Front half of a desk robot's torso. Sizes in mm; axis at x = y = 0, desk at z 0, front is -y, and the rear half meets it at y 0.

- Outside radius 52 at z 35, 48.5 at z 96, bulging evenly.
- Bottom edge held between a base rim at z 35 and a frame disc at z 37.1; the frame's collar has radius 46.35 and a key at the front.
- Rear half's 2 mm screws: x ±46.4 at z 46, x ±43.8 at z 89.
- Camera head 8.5 square at z 88.4, front at y -45 on a 1 mm seal; window 8 across.
- Board at y -39.5 behind it, screws at (±15.5, z 84); microphones at (±14.2, z 93.3), with soft boots.
- Each arm: two 4.4 pegs through (±51.0, z 81.6) and (±52.7, z 67.2), sloping down inward 6.5 degrees. The arms must hang while the torso is open. Up to 127 N forward on a lower peg.
- 30,000 a year.

Camera, microphones and screws all point along y, so a PC-ABS shell drawn forward forms them without slides. The wall is 2 mm. On it, 127 N from a 4.4 mm peg is 14 MPa.

The camera decides the chest. An 8.6 mm square pocket centres it behind its window, and a conical dish, about 11 mm wide and 13 high at the skin, opens the view. Spigots carry the microphone boots, each with a fine channel to a 2.8 × 1 mm slot.

Along the seam a 1.5 mm tongue enters the rear half. The peg holes lie on that seam. Slots through the tongue carry their jaws 1.5 mm past the pegs' middles, so an arm hangs in this half before the other one closes. At the bottom an inward flange to radius 46.5 slides between base and frame, with a notch for the key, so it needs no screws of its own there.

CAD program (build123d, mm):

```python
"""Body front."""

import functools
import math
from build123d import *

wall = 2.0
thin = 1.6
draft = 1.0
boss_d = 4.6
pilot_d = 1.68
tongue, lead_in, pilot_depth = 1.5, 0.3, 7.5
corner_r = thin / 2
ring_r = 48.5
belly_r, waist_z, body_top = 52, 35, 96
bowl_round = 32
camera_z, dish_d, window_d, window_y = 88.4, 12.5, 8.4, -47.2
mic_x, mic_z, mic_slot = 14.2, 93.3, (2.8, 1.0)
chest_board_y, camera_seat_y, spigot_d, spigot_y = -39.5, -46, 3.2, -41.3
chest_screws = [(-15.5, 84), (15.5, 84)]
camera_w = 8.5  # head of an OV2640 module
body_screws = [(side * x, 0, z) for side in (-1, 1) for x, z in ((46.4, 46), (43.8, 89))]
flange_r, key_w = 46.5, 3
chassis_low = 37.1
arm_x, arm_z, arm_tilt = 49.4, 96, 6.5
arm_pegs, arm_peg_d = (14.5, 29), 4.4  # along the arm; the second takes the screw
X, Y, Z = Vector(1, 0, 0), Vector(0, 1, 0), Vector(0, 0, 1)
slope = lambda angle=draft: math.tan(math.radians(angle))


def peg(at, way, d, length, taper=draft):
    """A round post or core pin, d across at its start, that grows by its draft along the way."""
    place = Plane(origin=at, z_dir=way)
    return Solid.make_cone(d / 2, d / 2 + length * slope(taper), length, place) if taper else Solid.make_cylinder(d / 2, length, place)


def pilot(at, way, depth, d=pilot_d, taper=-0.6):
    """A cored hole with a lead-in at its mouth."""
    return peg(at, way, d, depth, taper) + peg(at, way, d + 2 * lead_in, lead_in, -45)


def block(place, size, length, taper=draft, corner=0):
    """A rib, pocket or pad of that size on the plane, that grows by its draft along the normal."""
    grow = length * slope(taper)
    with BuildPart() as part:
        for rise, more in ((0, 0), (length, grow)):
            with BuildSketch(place.offset(rise)):
                RectangleRounded(size[0] + 2 * more, size[1] + 2 * more, corner + more) if corner else Rectangle(size[0] + 2 * more, size[1] + 2 * more)
        loft(ruled=True)
    return part.part


def turned(points, arc=360, start=0):
    """A profile of (r, z) corners turned about Z; a third number rounds its corner."""
    with BuildPart() as part:
        with BuildSketch(Plane.XZ.rotated((0, 0, start))) as profile:
            Polygon(*[point[:2] for point in points], align=None)
            for r, z, radius in (point for point in points if len(point) == 3):
                fillet(profile.vertices().sort_by_distance((r, z, 0))[0], radius)
        revolve(axis=Axis.Z, revolution_arc=arc)
    return part.part


def inside_corners(shape):
    """The sharp edges where one wall, rib or post meets another in a hollow."""
    faces, corners = {}, ShapeList()
    for face in shape.faces():
        for edge in face.edges():
            faces.setdefault(edge, []).append(face)
    for edge, (first, *second) in faces.items():
        if second:
            at = edge.position_at(0.5)
            a, b = first.normal_at(at), second[0].normal_at(at)
            if a.get_angle(b) > 30 and shape.solid().is_inside(at + (a - b) * 0.03):
                corners.append(edge)
    return corners


def backward(x, y, z):
    return Plane(origin=(x, y, z), x_dir=X, z_dir=Y)


def forward(x, y, z):
    return Plane(origin=(x, y, z), x_dir=X, z_dir=-Y)


def bulge(r, z0, r1, z1):
    """Radius of the arc that is upright at (r, z0) and passes through (r1, z1)."""
    return ((z1 - z0) ** 2 + (r - r1) ** 2) / (2 * (r - r1))


def body_radius(z, inset=0):
    arc = bowl_round if z < waist_z else bulge(belly_r, waist_z, ring_r, body_top)
    return belly_r - arc + math.sqrt(max((arc - inset) ** 2 - (z - waist_z) ** 2, 0))


def section(radius, inset, *levels):
    """Half the section of a round skin: an arc between each two levels, closed to the axis."""
    at = lambda z: (radius(z, inset) if radius(z, inset) > 0.001 else 0, z)
    with BuildSketch(Plane.XZ) as sketch:
        with BuildLine():
            for low, high in zip(levels, levels[1:]):
                ThreePointArc(at(low), at((low + high) / 2), at(high))
            top = [at(levels[-1])] if at(levels[-1])[0] else []
            Polyline(*top, (0, levels[-1]), (0, levels[0]), at(levels[0]))
        make_face()
    return sketch.sketch


torso_section = lambda inset, low=waist_z, high=body_top: section(body_radius, inset, low, high)


def skin(profile):
    with BuildPart() as part:
        revolve(profile, axis=Axis.Z)
    return part.part


@functools.cache
def torso_skin(inset=0, low=waist_z, high=body_top):
    return skin(torso_section(inset, low, high))


def lip(outer, inner, length):
    """The tongue of a front half, or its rebate in the rear half: the band between two sections."""
    band = (outer - inner).faces()[0]
    return [Solid.extrude(face, Y * length) for face in (band, band.mirror(Plane.YZ))]


def tie(x, y, z, way, out, length):
    """The rib from a boss to the wall beside it."""
    return block(Plane(origin=Vector(x, y, z) + out * 4.5, x_dir=out, z_dir=way), (6.4, 1.2), length, 0.7)


def rim_draft(r, z, rise):
    """Slopes an open rim toward the inside, so that it leaves the core."""
    return turned([(0, z), (r, z), (r - 3, z + rise), (0, z + rise)])


arm_place = Pos(arm_x, 0, arm_z) * Rot(0, 90 - arm_tilt, 0)  # the arm's x runs down its length, its z outward
arm_places = [arm_place, Rot(0, 0, 180) * arm_place]


def torso_half(keep):
    """A plain half with the flange that slides in between bowl and chassis."""
    with BuildPart() as part:
        add(torso_skin())
        add([torso_skin(wall, chassis_low - 0.1, body_top + 1), rim_draft(ring_r - 0.2, body_top, -0.35)], mode=Mode.SUBTRACT)
        add(turned([(0, waist_z), (belly_r - 0.3, waist_z), (flange_r, waist_z + 0.3), (flange_r, chassis_low - 0.25 - lead_in), (flange_r + lead_in, chassis_low - 0.25),
                    (body_radius(chassis_low - 0.1, wall), chassis_low - 0.1), (0, chassis_low - 0.1)]), mode=Mode.SUBTRACT)  # the flange's chamfer clears the rounded root of the chassis's rib
        fillet(inside_corners(part.part), corner_r)
        split(bisect_by=Plane.XZ, keep=keep)
    return part.part


def arm_holes():
    return [peg((s, 0, 0), -Z, arm_peg_d + 0.1, 7, 0).moved(place) for s in arm_pegs for place in arm_places]


def arm_mouths():
    """Level slots through the tongue: their jaws reach past the pegs' middles, so that an arm hangs in the front half, behind its washer, while the body is closed."""
    return [block(Plane(origin=(s, 0, -3.5), x_dir=X, z_dir=way), (arm_peg_d + 0.02, 7), tongue + 0.5).moved(place) for s in arm_pegs for place, way in zip(arm_places, (Y, -Y))]


def camera_recess():
    front = -body_radius(camera_z)
    return [peg((0, window_y, camera_z), -Y, window_d + 0.1, 4, 0), Solid.make_cone(window_d / 2, dish_d / 2 + 1.7, window_y - 1 - front + 1, forward(0, window_y - 1, camera_z))]


with BuildPart() as part:  # bosses, tongue and seats
    for x, y, z in body_screws:
        add([peg((x, y, z), -Y, boss_d - 0.2, 30, 0.7), tie(x, y, z, -Y, X * math.copysign(1, x), 26)])
    add([peg((x, chest_board_y, z), -Y, boss_d, 10) for x, z in chest_screws])
    add([peg((side * mic_x, spigot_y, mic_z), -Y, spigot_d, 8, 0.5) for side in (-1, 1)])
    add(block(forward(0, chest_board_y - 1, camera_z), (camera_w + 2.7, camera_w + 2.7), 10, 0.5, 1.5))
    add(torso_skin(wall - 0.6), mode=Mode.INTERSECT)
    add(torso_half(Keep.TOP))
    add(lip(torso_section(wall / 2 + 0.1, chassis_low + 2, body_top - 0.5), torso_section(wall, chassis_low + 2, body_top - 0.5), tongue))
    add([pilot(at, -Y, pilot_depth) for at in body_screws] + [pilot((x, chest_board_y, z), -Y, 5.4) for x, z in chest_screws], mode=Mode.SUBTRACT)
    add(camera_recess() + [peg((0, camera_seat_y, camera_z), -Y, 5.5, 2, 0)], mode=Mode.SUBTRACT)
    add([block(backward(0, camera_seat_y, camera_z), (camera_w + 0.1, camera_w + 0.1), 6, 0.5, 0.3),  # the pocket centres the camera on its window
         block(backward(0, chest_board_y - 1 - lead_in, camera_z), (camera_w + 0.2, camera_w + 0.2), lead_in, 45, 0.35)], mode=Mode.SUBTRACT)
    for side in (-1, 1):
        add(block(forward(side * mic_x, -45.6, mic_z), mic_slot, 3, 0, 0.45), mode=Mode.SUBTRACT)
        add(peg((side * mic_x, spigot_y, mic_z), -Y, 0.95, 5, 0), mode=Mode.SUBTRACT)
    add(block(forward(0, -flange_r + 1, waist_z + 1), (key_w, 4), 3.2, 0), mode=Mode.SUBTRACT)  # notch for the chassis's key
    add(arm_holes() + arm_mouths(), mode=Mode.SUBTRACT)

result = part.part
```
